Design the housing that carries a robot's wheel shaft on the end of its beam. All lengths are in mm, from the mounting face outward.

The mounting face has a 31 recess, 2.5 deep, and M4 threads at ±18.4, ±18.4 from the axis. Cover its O-ring groove, 42 to 46 across. The face is 50 wide and ends 24.1 above the axis.

Inside go two sealed bearings, 15 x 28 x 7, with a 4 spacer between them, a DIN 472 ring for a 28 bore, and a 17 x 30 x 7 lip seal on the outer side. The gearmotor behind centres the shaft, so the housing must follow it before it is tightened. The wheel's hub turns from 29.5 outward.

The wheel, centred at 42.5, puts 180 N on the shaft, plus 70 N along it at a 76 radius. Hot water and grit hit the outside. 800 a year.

Two bearings only 11 mm apart hold a wheel that overhangs them. They carry up to about 1,120 N and 940 N, so their seats must be in line. That makes this a turned part: 6061-T6 bar, with both 28 mm seats bored in one chucking against a 23.5 mm shoulder. The ring's groove is 29.4 x 1.3 mm, at 18 mm. The seal's 30 mm seat opens from the same end.

The body is 37 mm in diameter, which leaves 3.5 mm round the seal. It is 29 mm long and clears the hub by 0.5 mm.

The pilot is 30.7 mm in a 31 mm recess. That 0.15 mm all round lets the gearmotor's shaft set the centre, and then the flange is tightened.

The flange is 4 mm thick and milled to a 48 mm square. That covers the O-ring's groove and stays under the mounting face's upper edge. Four 4.5 mm holes take the screws. The piece is anodised against the wet.

The part in CadQuery (millimetres):

```python
"""Bearing housing. Its flange bears on the mounting face at z = 0, and squeezes the O-ring there by 23%.
The pilot floats, so that the gearmotor's shaft centres it: the wheel shaft is fixed to the gearmotor's before the flange's screws are tightened."""

import cadquery as cq

EDGE = 0.5
CLEAR = {3: 3.4, 4: 4.5, 5: 5.5, 6: 6.6, 8: 9}  # clearance holes
WHEEL_BEARING = (15, 28, 7)  # 6902
HOUSING_PILOT, HOUSING_PILOT_L, HOUSING_FLANGE, HOUSING_FLANGE_T, HOUSING_D, HOUSING_LIP, HOUSING_SCREW_R = 31, 2, 61, 4, 37, 23.5, 26
HOUSING_SQUARE = 48
SPACER_L = 4
HOUSING_FLOAT = 0.3
BEARINGS_L = 2 * WHEEL_BEARING[2] + SPACER_L
BORE_GROOVE, BORE_GROOVE_W = 29.4, 1.3  # DIN 472, 28
SEAL_D = 30
SEAL_W = 7
HOUSING_L = 29


def housing_blank():
    """Both bearing seats are bored M7 in one chucking, and drawn at their nominal size."""
    seat, pilot, seal = WHEEL_BEARING[1] / 2, (HOUSING_PILOT - HOUSING_FLOAT) / 2, HOUSING_L - SEAL_W - 0.5
    lip, flange, body, mouth = HOUSING_LIP / 2, HOUSING_FLANGE / 2, HOUSING_D / 2, SEAL_D / 2
    section = [
        (lip, -HOUSING_PILOT_L + EDGE), (lip + EDGE, -HOUSING_PILOT_L),
        (pilot - EDGE, -HOUSING_PILOT_L), (pilot, -HOUSING_PILOT_L + EDGE),
        (pilot, 0),
        (flange - EDGE, 0), (flange, EDGE),
        (flange, HOUSING_FLANGE_T - EDGE), (flange - EDGE, HOUSING_FLANGE_T),
        (body, HOUSING_FLANGE_T),
        (body, HOUSING_L - EDGE), (body - EDGE, HOUSING_L),
        (mouth + EDGE, HOUSING_L), (mouth, HOUSING_L - EDGE),
        (mouth, seal),
        (seat + EDGE, seal), (seat, seal - EDGE),
        (seat, 0),
        (lip, 0),
    ]
    groove = cq.Workplane("XY", origin=(0, 0, BEARINGS_L)).circle(BORE_GROOVE / 2).extrude(BORE_GROOVE_W)
    return cq.Workplane("XZ").polyline(section).close().revolve(360, (0, 0), (0, 1)).cut(groove)


result = (
    housing_blank()
    .intersect(cq.Workplane("XY").box(HOUSING_SQUARE, HOUSING_SQUARE, 2 * HOUSING_L))
    .copyWorkplane(cq.Workplane("XY", origin=(0, 0, HOUSING_FLANGE_T)))
    .polarArray(HOUSING_SCREW_R, 45, 360, 4)
    .hole(CLEAR[4])
)
```
